- Job: keep a robotic mower's battery from rattling in its bay, and take up differences in pack height.
- Datum: centre of the bay's flat ceiling; x along the pack, y across it.
- Pack: 114 × 68 × 42 mm, 620 g, pushed up from below by a screwed hatch. Its top stops 5 mm under the ceiling, give or take 1 mm.
- Bay walls at the ceiling: x = ±59.6, y = ±34.4 mm.
- Four ribs stand in from the end walls to x = ±57.5, between 18.9 and 21.1 mm either side of the middle.
- The pack's lead and its plug, 12 × 9 mm, pass up through a 16 mm hole in the ceiling at x = –40, y = +7.
- Jolts from rough ground; dry, up to summer heat.
- 30,000 a year.

The gap can be anything from 4 to 6 mm, so the piece has to be springy over its whole area. I use 8 mm foam. It is squeezed to 5 mm in the nominal bay, by 38%, and still by 25% when the pack is at its lowest.

Foam sheet cut on a steel-rule die needs only a cheap tool, and the outline can then follow the bay at no extra cost. The pad is 68 mm wide, like the pack. Its ends reach x = ±59.4 between the ribs, 0.2 mm from the walls, and step back to ±57 beside them. So the pad can't creep along the bay, and no rib pinches it.

That matters for the 16 mm hole, which has to stay under the one in the ceiling so that the plug passes both. The corners are rounded by 3 and 4 mm.

CAD program (build123d, mm):

```python
"""Battery pad. The bay's centre lies at x = 0, y = -207 here; z runs up from the pad's lower face, which rests on the pack."""

import math
from build123d import *

BAY_Y = -207
PAD_CORNER = [(59.4, 12, 3), (57, 18, 3), (57, 34, 4)]      # the pad's ends reach between the ribs to the bay's walls
BATTERY_PAD, BATTERY_PAD_T = [(a * x, BAY_Y + b * y, r) for a, b in ((1, 1), (-1, 1), (-1, -1), (1, -1)) for x, y, r in PAD_CORNER[::a * b]], 8
PACK_LEAD, PAD_HOLE = (-40, -200), 16                       # the pack's plug passes here
SUB = Mode.SUBTRACT


def outline(corners, grow=0):
    """A closed wire through corners (x, y, radius), moved outward by grow."""
    points = [Vector(c[0], c[1]) for c in corners]
    hand = math.copysign(1, sum(a.cross(b).Z for a, b in zip(points, points[1:] + points[:1])))
    turns = []
    for k, p in enumerate(points):
        come, go = (p - points[k - 1]).normalized(), (points[(k + 1) % len(points)] - p).normalized()
        out = Vector(come.Y + go.Y, -come.X - go.X) * (hand / (1 + come.dot(go)))
        convex = math.copysign(1, come.cross(go).Z * hand)
        p, r = p + out * grow, corners[k][2] and max(corners[k][2] + convex * grow, 0.3)
        half = math.acos(come.dot(go)) / 2
        turns.append((p - come * r * math.tan(half), p + (go - come).normalized() * r * (1 / math.cos(half) - 1), p + go * r * math.tan(half), r))
    edges = []
    for k, (start, middle, end, r) in enumerate(turns):
        edges.append(Edge.make_line(turns[k - 1][2], start))
        if r:
            edges.append(Edge.make_three_point_arc(start, middle, end))
    return Wire(edges)


with BuildPart() as pad:
    with BuildSketch():
        add(Face(outline(BATTERY_PAD)))
        with Locations(PACK_LEAD):
            Circle(PAD_HOLE / 2, mode=SUB)
    extrude(amount=BATTERY_PAD_T)

result = pad.part
```
